A mower's cutting rotor turns at 2,800 rpm, in both directions, and carries three free-swinging blades of 2.5 g each; every blade pulls outward with 20 N. The rotor part needed here bolts under a hub flange 40 mm across, whose face is the datum. The hub has a 16 mm pilot reaching 3 mm down and three M4 threads on a 14 mm radius. The blade pivots lie on an 85 mm radius, 120° apart. Each is an M4 screw with 7 mm of thread, and its washer bears 6 mm below the datum. Blades are 18 mm wide, reach 25 mm beyond the pivot and 10 mm behind it, and must be able to swing right round. A fixed guard above slopes from 11 mm over the datum at 36 mm radius to 5 mm at 113 mm. Wet grass and stones strike the part; 15,000 a year.

Strength against spinning is no problem. At the 95 mm rim the hoop stress is about 1,360 × 293² × 0.095² = 1.1 MPa. Stone strikes and stiffness decide, so the part is injection moulded in PA6-GF30.

The plate is 3 mm thick, with a smooth underside so that blades turn freely and grass slides off. Its centre is raised in a dish: the hub face lies 6 mm above the underside, and the three hub screws' heads stay inside the dish. The 95 mm radius covers the blades when they fold right back, but for half a millimetre at their corners.

A 7 mm rim and six radial ribs stiffen the top. Three of the ribs run to the pivot bosses, 11 mm across, whose holes take threaded brass inserts, since blade screws are undone often. The holes are 5.6 mm wide to suit the usual M4 heat-set insert; 5 mm would be 0.6 mm too tight for it. This still leaves 2.6 mm of wall. The bosses end 2 mm above the datum, about 5 mm below the guard. Threefold symmetry keeps the disc balanced.

The model, in CadQuery:

```python
"""Blade disc. z runs up from the ground; the datum, the face of the hub's flange, lies at z = 68."""

import cadquery as cq

DRAFT = 1  # on bosses, ribs and hidden walls
CUT_HEIGHT = 60
BLADES = 3
BLADE_R = 85
DISC_R = 95
DISC_Z, HUB_FLANGE_Z, HUB_SCREW_R = CUT_HEIGHT + 2, CUT_HEIGHT + 8, 14

z, hub = DISC_Z, HUB_FLANGE_Z

plate = (
    cq.Workplane("XZ")
    .polyline([
        (8.6, hub), (8.15, hub - 0.6), (8.1, hub - 3), (24, hub - 3), (30, z),
        (DISC_R, z), (DISC_R + 0.08, z + 7), (DISC_R - 2.6, z + 7),
        (DISC_R - 2.8, z + 3), (31, z + 3), (25, hub),
    ])
    .close()
    .revolve(360, (0, 0, 0), (0, 1, 0))
    .faces("<Z")
    .edges(cq.selectors.RadiusNthSelector(-1))
    .fillet(3)
)

rib_start, rib_end = 26, DISC_R - 1.5
ribs = (
    cq.Workplane("XY", origin=(0, 0, z + 2.5))
    .polarArray((rib_start + rib_end) / 2, 0, 360, 6)
    .rect(rib_end - rib_start, 2.2)
    .extrude(3.5, taper=DRAFT)
)

bosses = (
    cq.Workplane("XY", origin=(0, 0, z + 2))
    .polarArray(BLADE_R, 0, 360, BLADES)
    .circle(11 / 2)
    .extrude(6, taper=DRAFT)
)

# for M4 heat-set inserts
insert_holes = (
    cq.Workplane("XY", origin=(0, 0, z))
    .polarArray(BLADE_R, 0, 360, BLADES)
    .circle(5.6 / 2)
    .extrude(8)
)

screw_holes = (
    cq.Workplane("XY", origin=(0, 0, hub - 3))
    .polarArray(HUB_SCREW_R, 60, 360, 3)
    .circle(4.5 / 2)
    .extrude(3)
)

result = plate.union(ribs).union(bosses).cut(insert_holes).cut(screw_holes)
```
